We need the front half of a robot's upper body, 20 a year. A rear half of the same outline meets it at the side seam. Heights are from its lower edge, x from the middle.

- Ribs fix the seam: half width 85 mm at the foot, 170 at 268 and 179 at 353. The top closes at 374 round a 78 mm neck hole.
- M4 screws: at the waist 8 mm up, 16° forward of the seam; at the shoulders 261 mm up, 12 mm forward of it.
- Speaker pods outside, one a side: three M4 each, at 39° (295 and 336 mm up) and 25° (315.5 mm) forward of the seam. Each speaker needs a 40 mm opening at x = ±101, 315.5 mm up.
- Range sensor: 18 mm hole in front, 123 mm up.
- Air outlets: one a side, four-cornered, from x 79 to 92 at 120 mm up and from x 94 to 122 at 212 mm up.

Pupils lean and knock on it. It carries nothing heavier than the pods.

A shell this size at 20 a year rules out an injection mould, so it is ABS sheet, vacuum-formed over a plug that the rear half can share. The wall is 2.8 mm after forming, enough for a skin that hangs on ribs.

The seam runs through the widest plane, so the half slides straight off the plug. Only the flat top would drag, and it falls 1.4° from the seam for release. In plan the body is an oval, 358 mm wide and 324 mm deep for both halves. A 17 mm shoulder radius avoids a sharp edge where pupils lean.

The outlets are routed, with corners rounded to 4 mm, and the round holes are cut after forming, so their places do not depend on how the sheet stretched. Most M4 holes are 4.5 mm. The two at the shoulders are 5 mm, because forming scatter adds up there. The edge stops 0.25 mm short of the seam plane, and paint finishes it.

The part in CadQuery (millimetres):

```python
"""Torso front. Z is the height above the ground under the robot, so the lower edge lies at z = 282; the front faces -y."""

import math
import cadquery as cq

WALL = 2.8
SEAM = 0.5
TORSO_Z, TORSO_A, TORSO_B, TORSO_FOOT_A = 282, 179, 162, 85
BELLY = [(98, 312), (130, 362), (150, 420), (162, 480), (170, 550)]  # half width, height
WAIST_LEAN = 9  # degrees by which the wall leans outward at its lower edge
SHOULDER_Z, SHOULDER_R, CHEST_LEAN, DECK_SLOPE, DECK_TOP = 635, 17, 6, 5, 656
DECK_DRAFT = 1.4  # the flat deck falls a little from its seam
NECK_HOLE_D, WINDOW_START = 78, 40
SENSOR_Z = 405
SENSOR_HOLE_D = 18
VENT = [(79, 402), (92, 402), (122, 494), (94, 494)]  # x, z of an air outlet's corners
VENT_R = 4
POD_Z = 560
POD_H = 75
POD_MID_Z = POD_Z + POD_H / 2
POD_SCREWS = [(-39, 577), (-39, 618), (-25, POD_MID_Z)]  # bearing, height
SPEAKER_X = 101
SPEAKER_Y = -151
SPEAKER_PORT_D = 40
TILT_Z = 727
CLEAR = {2: 2.4, 3: 3.4, 4: 4.5, 5: 5.5, 6: 6.6, 8: 9}
SHELL_HOLE_D = 5
PLATE_T = 5
SHEET_T = 3
CHASSIS_Z = 25
FLOOR_Z = CHASSIS_Z + PLATE_T
BLOCK_H = 60
DECK_Z = FLOOR_Z + BLOCK_H
BATTERY = (151, 51, 94)
BATTERY_Z = DECK_Z + PLATE_T
PAD = (80, 24, 10)
COLUMN_Z = BATTERY_Z + BATTERY[2] + PAD[2] + SHEET_T
COLUMN_L = 320
COLUMN_TOP = COLUMN_Z + COLUMN_L
WAIST_SPIGOT = 16
WAIST_SCREW_BEARING = 16
SHOULDER_TOP = COLUMN_TOP + PLATE_T
LUG_SCREW = (128, 12)
LUG_H = 26
LUG_T = 10


def direction(angle):
    return cq.Vector(math.cos(math.radians(angle)), math.sin(math.radians(angle)), 0)


RISE, CHEST = direction(90 - WAIST_LEAN), direction(90 - CHEST_LEAN)
SHOULDER = cq.Vector(TORSO_A - SHOULDER_R, SHOULDER_Z, 0)


def inset_curve(curve, inset, count=14):
    up = cq.Vector(0, 0, 1)
    return [curve.positionAt(k / count) + up.cross(curve.tangentAt(k / count)) * inset for k in range(count + 1)]


def run_to(point, way, z):
    return point + way * ((z - point.y) / way.y)


def belly_points(inset=0):
    """Points of the wall's profile from waist to shoulder, as half width and height."""
    guide = cq.Edge.makeSpline(
        [
            cq.Vector(TORSO_FOOT_A, TORSO_Z, 0) + RISE * WALL,
            *[cq.Vector(x, z, 0) for x, z in BELLY],
            SHOULDER + direction(-CHEST_LEAN) * SHOULDER_R,
        ],
        tangents=[RISE, CHEST],
    )
    return inset_curve(guide, inset)


def torso_body(inset=0, past=0):
    start, end = -CHEST_LEAN, 90 - DECK_SLOPE
    belly = belly_points(inset)
    shoulder_mid = SHOULDER + direction((start + end) / 2) * (SHOULDER_R - inset)
    shoulder_end = SHOULDER + direction(end) * (SHOULDER_R - inset)
    deck = shoulder_end + direction(end + 90) * (SHOULDER.x - NECK_HOLE_D / 3)
    foot = run_to(belly[0], RISE, TORSO_Z - past)
    body = (
        cq.Workplane("XZ")
        .moveTo(foot.x, foot.y)
        .lineTo(belly[0].x, belly[0].y)
        .spline(belly[1:], tangents=[RISE, CHEST], includeCurrent=True)
        .threePointArc((shoulder_mid.x, shoulder_mid.y), (shoulder_end.x, shoulder_end.y))
        .lineTo(deck.x, deck.y)
        .lineTo(0, deck.y)
        .lineTo(0, foot.y)
        .close()
        .revolve(360, (0, 0, 0), (0, 1, 0))
        .rotate((0, 0, 0), (0, 0, 1), 35)
    )
    flatten = cq.Matrix([[1, 0, 0, 0], [0, (TORSO_B - inset) / (TORSO_A - inset), 0, 0], [0, 0, 1, 0]])
    return cq.Workplane(obj=body.val().transformGeometry(flatten))


def under_deck(inset=0):
    """All below the deck, which falls to front and rear for draft."""
    ridge, eaves = DECK_TOP - inset, DECK_TOP - inset - 200 * math.tan(math.radians(DECK_DRAFT))
    return (
        cq.Workplane("YZ")
        .polyline([(-200, 0), (200, 0), (200, eaves), (0, ridge), (-200, eaves)])
        .close()
        .extrude(200, both=True)
    )


def seat(profile, start, way):
    """Where a level line from inside leaves the skin, with z square to the skin and outward."""
    x, y, z = start
    low, high = 0.0, 1.0
    for _ in range(40):
        middle = (low + high) / 2
        if profile.positionAt(middle).y < z:
            low = middle
        else:
            high = middle
    radius, slope = profile.positionAt(low).x, profile.tangentAt(low)

    # the skin's level sections are ellipses
    flat = (TORSO_B / TORSO_A) ** 2
    a = way.x**2 + way.y**2 / flat
    b = x * way.x + y * way.y / flat
    c = x**2 + y**2 / flat - radius**2
    point = cq.Vector(x, y, z) + way * ((math.sqrt(b**2 - a * c) - b) / a)
    normal = cq.Vector(point.x / radius, point.y / (flat * radius), -slope.x / slope.y)
    return cq.Plane(point, normal=normal)


def seat_at(profile, bearing, z):
    return seat(profile, (0, 0, z), direction(bearing))


wall = cq.Edge.makeSpline(belly_points(), tangents=[RISE, CHEST])
WAIST_BEARINGS = [-WAIST_SCREW_BEARING, 180 + WAIST_SCREW_BEARING]
TORSO_SEATS = [seat_at(wall, bearing, TORSO_Z + WAIST_SPIGOT / 2) for bearing in WAIST_BEARINGS]
POD_SEATS = [seat_at(wall, 90 + side * (bearing - 90), z) for side in (1, -1) for bearing, z in POD_SCREWS]
FRONT_LUG_SEATS = [
    seat(wall, (0, -LUG_SCREW[1], SHOULDER_TOP + LUG_H - LUG_T), cq.Vector(side, 0, 0)) for side in (1, -1)
]
SENSOR_SEAT = seat_at(wall, -90, SENSOR_Z)

front_zone = cq.Workplane("XY").box(400, 200, 900, centered=(True, False, False)).translate((0, -200 - SEAM / 2, 0))
neck_hole = cq.Workplane("XY", origin=(0, 0, SHOULDER_Z)).circle(NECK_HOLE_D / 2).extrude(TILT_Z - SHOULDER_Z)
front = (
    torso_body()
    .intersect(under_deck().intersect(front_zone))
    .cut(torso_body(WALL, 1).intersect(under_deck(WALL)))
    .cut(neck_hole)
)

vent = (
    cq.Workplane("XZ", origin=(0, -WINDOW_START, 0))
    .polyline(VENT)
    .close()
    .extrude(TORSO_B)
    .edges("|Y")
    .fillet(VENT_R)
)
front = front.cut(vent).cut(vent.mirror("YZ"))

speaker_ports = (
    cq.Workplane("XZ", origin=(0, SPEAKER_Y + 60, POD_MID_Z))
    .pushPoints([(SPEAKER_X, 0), (-SPEAKER_X, 0)])
    .circle(SPEAKER_PORT_D / 2)
    .extrude(70)
)
front = front.cut(speaker_ports)

holes = [(SENSOR_SEAT, SENSOR_HOLE_D)]
holes += [(at, CLEAR[4]) for at in TORSO_SEATS + POD_SEATS]
holes += [(at, SHELL_HOLE_D) for at in FRONT_LUG_SEATS]
for at, d in holes:
    front = front.cut(cq.Workplane(at).workplane(offset=-2 * WALL).circle(d / 2).extrude(3 * WALL))

result = front
```
